An energy chain, 130 mm wide and 55 high, lays itself down along the flat top of a 300 mm wide beam. Your part keeps it in line. Two of them lie end to end on each beam, the second turned round, and both must be the same piece. With two beams per machine that makes 80 a year.

Measure from the joint between the two. The chain's fixed bracket is screwed down through your part into the beam, with four M6 screws at 236.5 and 276.5 mm, 31 either side of the centre line. The cables come up through an 80 mm hole in the beam at 125 mm. The chain's lowest run touches down as far as 1,894 mm out.

A shelf passes over the beam, 70 mm above its top. The chain and its cables are light. Dry hall, some dust.

A folded channel does this with one sheet and two bends. The load is only the chain, so 2 mm S235 is enough; it is laser-cut with all its holes and then folded.

Outside it is 174 mm wide, which leaves 20 mm each side of the chain. That room is for the fixing screws: at 74 mm from the centre line a 10 mm M6 head clears the chain by 4 mm and the wall by 6. Eight screws, in pairs 600 mm apart, hold it. Their holes are 7 mm, since over such distances the beam's tapped holes won't match exactly.

The sides are 45 mm high. They reach well above the chain's middle and stay 25 mm under the shelf. The length of 1,910 mm covers the last touch-down point by 16 mm. The chain and cable holes are cut in every piece, so one part number fits both places.

The model, in CadQuery:

```python
"""Trough.

x runs along it from the middle of its length, and the joint with the other trough is at x = 955; z = 0 is the beam's top.
CHAIN_X, CHAIN_FIXED_X, CABLE_EXIT_X and TROUGH_X are measured along the beam from the axis of its front column, 2050 mm from the joint.
"""

from math import pi, sin
import cadquery as cq


def grid(xs, ys):
    return [(x, y) for x in xs for y in ys]


def pair(half, middle=0):
    return (middle - half, middle + half)


def row(count, pitch, middle=0):
    return [middle + (k - (count - 1) / 2) * pitch for k in range(count)]


def shifted(points, by):
    return [(x + by[0], y + by[1]) for x, y in points]


SPAN_X = 4100
CABLE_WAY = 80
CHAIN_R = 150
CHAIN_BEND_LINKS = 7
CHAIN_LOWER_LINKS = 13
CHAIN_UPPER_LINKS = 11
CHAIN_PITCH = 2 * CHAIN_R * sin(pi / (2 * CHAIN_BEND_LINKS))
CHAIN_X = 1600
CHAIN_SCREWS = grid(pair(20, 60), pair(31))
CHAIN_FIXED_X = CHAIN_X + (CHAIN_LOWER_LINKS - CHAIN_UPPER_LINKS) * CHAIN_PITCH
TROUGH_T, TROUGH_W, TROUGH_H, TROUGH_L = 2, 174, 45, 1910
TROUGH_SCREWS, CABLE_EXIT_X = grid(row(4, 600), pair(74)), 1925
TROUGH_HOLE = 7  # ISO 273 coarse for M6, as the screws lie far apart
TROUGH_X = pair(TROUGH_L / 2, SPAN_X / 2)


def bores(d, depth, points):
    """Round holes up from z = 0, at the given points."""
    return cq.Workplane("XY").pushPoints(points).circle(d / 2).extrude(depth)


def bend_radius(thickness):
    return thickness if thickness < 3 else 1.2 * thickness


def make_trough():
    inside = (
        cq.Workplane("XY", origin=(0, 0, TROUGH_T))
        .box(TROUGH_L, TROUGH_W - 2 * TROUGH_T, TROUGH_H, centered=(True, True, False))
        .edges("|X and <Z")
        .fillet(bend_radius(TROUGH_T))
    )
    screws = TROUGH_SCREWS + shifted(CHAIN_SCREWS, (CHAIN_FIXED_X - TROUGH_X[0], 0))
    return (
        cq.Workplane("XY")
        .box(TROUGH_L, TROUGH_W, TROUGH_H, centered=(True, True, False))
        .edges("|X and <Z")
        .fillet(bend_radius(TROUGH_T) + TROUGH_T)
        .cut(inside)
        .cut(bores(TROUGH_HOLE, TROUGH_T, screws))
        .cut(bores(CABLE_WAY, TROUGH_T, [(CABLE_EXIT_X - TROUGH_X[0], 0)]))
    )


result = make_trough()
```
